Two of these stand across the chassis of a moving insect figure, 118 mm apart, and hold the ends of both wing hinges between them; 60 are needed a year. Take the middle plane and the top edges of two upright 6 mm side plates, inner faces 66 mm apart, as datum: the hinges' M8 through bolts lie 76 mm to each side and 32 mm up, and a flat bar 40 mm wide and 6 mm thick runs over the top with its underside 77 mm up. The side plates may be notched 5 mm deep from above, and each hinge can load the part with 2 kN in any direction in its own plane. With the wings parked, an M8 cap screw with a 13 mm head goes into each wing's lever from behind, through the rear one of the two plates, 15 mm to each side of the middle and 47 mm up.

Both hinges must stay in line with each other, so one plate carries the two bolt holes and a single laser cut sets their spacing. It is 5 mm S235.

The plate reaches 10 mm below the side plates' top edges and has two slots, 5 mm deep, that halve into theirs. It stands upright by itself for welding. A tab 16 mm wide on top goes through the bar and locates that too.

Round each 9 mm bolt hole is a boss of 13 mm radius. From there the outline widens toward the middle, where the plate is about 76 mm high just outside the side plates. A load of 2 kN there gives 2,000 x 32 / (5 x 76² / 6) = 13 MPa, so strength does not set the thickness.

A rounded window of 64 x 36 mm lies in the middle, its centre 41 mm above the side plates' top edges. The levers' screws pass through it with over 5 mm to spare round their heads.

CAD program (build123d, mm):

```python
"""Wing yoke, drawn flat: x counts from the middle plane, y is the height from 35 mm below the side plates' top edges."""

from build123d import *

PLATE_T = 6
YOKE_T = 5
TAB, TAB_PLAY, HALVING = 8, 0.2, 5  # the plates plug together by tabs and halved joints before they are welded
SIDE_IN = 33
SIDE_OUT = SIDE_IN + PLATE_T
SIDE_TOP = 35
YOKE_TOP, YOKE_BOSS_R, YOKE_WINDOW, YOKE_WINDOW_Z = 112, 13, (64, 36), 76
BAR_WIDTH = 40
WING_HINGE = (76, 67)
CLEARANCE = {3: 3.4, 5: 5.5, 6: 6.6, 8: 9}
SIDE_X = [s * (SIDE_IN + PLATE_T / 2) for s in (1, -1)]


def tab_slots(spots, width, height):
    with BuildSketch() as slots:
        with Locations(*spots):
            Rectangle(width + TAB_PLAY, height + TAB_PLAY)
    return slots.sketch


x, z = WING_HINGE
with BuildPart() as plate:
    with BuildSketch():
        half = [(SIDE_OUT + HALVING, SIDE_TOP - 2 * HALVING), (x + 3, z - YOKE_BOSS_R + 1), (x + 6, z + YOKE_BOSS_R - 2), (BAR_WIDTH / 2 + 6, YOKE_TOP)]
        Polygon(*half, *[(-a, b) for a, b in half[::-1]], align=None)
        with Locations((x, z), (-x, z)):
            Circle(YOKE_BOSS_R)
            Circle(CLEARANCE[8] / 2, mode=Mode.SUBTRACT)
        with Locations((0, YOKE_TOP + PLATE_T / 2)):
            Rectangle(2 * TAB, PLATE_T)
        add(tab_slots([(side, SIDE_TOP - 2 * HALVING) for side in SIDE_X], PLATE_T, 2 * HALVING - TAB_PLAY), mode=Mode.SUBTRACT)
        with Locations((0, YOKE_WINDOW_Z)):
            SlotOverall(*YOKE_WINDOW, mode=Mode.SUBTRACT)
    extrude(amount=YOKE_T / 2, both=True)

result = plate.part
```
